This pair of parts feeds current to the rotor of a 12 x 10 mm brushed motor. Datum: the rotor axis and the outer face of the plastic end cap, with depth measured inward.

The cap is 1.2 mm thick and has two slots, 0.3 x 1.5 mm, centred 3.5 mm either side of the axis, with the 1.5 mm running across the line that joins them. The commutator is 2.2 mm in diameter and free from 1.3 to 3.9 mm deep. The can leaves 5.5 mm of radius inside, with flats 4.5 mm from the axis. Outside the cap, a wire is soldered to each part within 2 mm of the face.

The rotor turns at up to 15,000 rpm either way. Stalled, it draws 0.56 A at 5 V. One set is two parts, and we need 10,000 sets a year.

Each half must be a terminal, a spring and a sliding contact in one, so I stamp it from phosphor bronze, which springs, conducts and solders.

The tag is 0.3 x 1.5 mm and fills the cap's slot. It stands 1.5 mm outside for the wire and runs 1.6 mm past the cap inside. There a short arm steps sideways and carries a strip 0.1 mm thick and 1 mm wide, which lies along the commutator's tangent. The two halves touch opposite sides, half a turn apart, and because each lies flat on its tangent the rotor can run either way.

The strip sits 1.8 to 2.8 mm deep, inside the free length. It spans 3.35 mm from arm to contact and runs 0.65 mm beyond, so its end can't catch the bars. At stall its 0.1 mm² carries 0.56 A, or 5.6 A/mm², harmless in so short a strip.

A strip folded square to its arm and standing even 0.01 mm clear of the commutator would have no spring force, and the motor wouldn't run. So I fold it 4.3 degrees past square, and its free contact face lies 0.85 mm from the axis. The commutator springs it back 0.25 mm, for about 0.18 N and 370 MPa, which hard phosphor bronze bears. At 0.2 mm thick the strip would be too stiff, at about 5.9 N/mm: an error of 0.05 mm would shift the force by 0.3 N. At 0.1 mm, stamped from two-gauge stock, it has 0.73 N/mm, and the same error shifts the force by 0.04 N.

The free strips leave less room than the commutator needs, so they are held apart while it goes between them, before cap and rotor enter the can together.

The model, in CadQuery, has the strips in their free shape, before the commutator springs them back:

```python
"""Motor brushes. The rotor's axis is z; the end cap's outer face is at z = -24, and depth runs toward +z."""

import cadquery as cq

UP = (True, True, False)
GEARBOX_L = 9
CAN_L = 15
CAP_L = 1.2
COMMUTATOR_D = 2.2
TAG_Y = 3.5
TAG_L = 1.5
STRIP_T = 0.1
STRIP_SET = 0.25  # the commutator springs each strip back by so much

end, reach = -GEARBOX_L - CAN_L, (COMMUTATOR_D + STRIP_T) / 2
lean = STRIP_SET / (TAG_Y - 0.15)  # the free strip leans inward from the arm
inner = [(x, COMMUTATOR_D / 2 - STRIP_SET + lean * x) for x in (-0.65, TAG_Y + 0.15)]
strip = inner + [(x, y + STRIP_T) for x, y in inner[::-1]]

tag = cq.Workplane("XY", origin=(TAG_Y, 0, end - TAG_L)).box(
    0.3, 1.5, TAG_L + CAP_L + 1.6, centered=UP
)  # solder tag
arm = cq.Workplane("XY", origin=(TAG_Y, reach / 2, end + CAP_L + 0.6)).box(
    0.3, reach, 1, centered=UP
)  # arm
free_strip = (
    cq.Workplane("XY", origin=(0, 0, end + CAP_L + 0.6)).polyline(strip).close().extrude(1)
)  # strip, drawn free

brush = tag.union(arm).union(free_strip)
brushes = brush.union(brush.rotate((0, 0, 0), (0, 0, 1), 180))

result = brushes
```
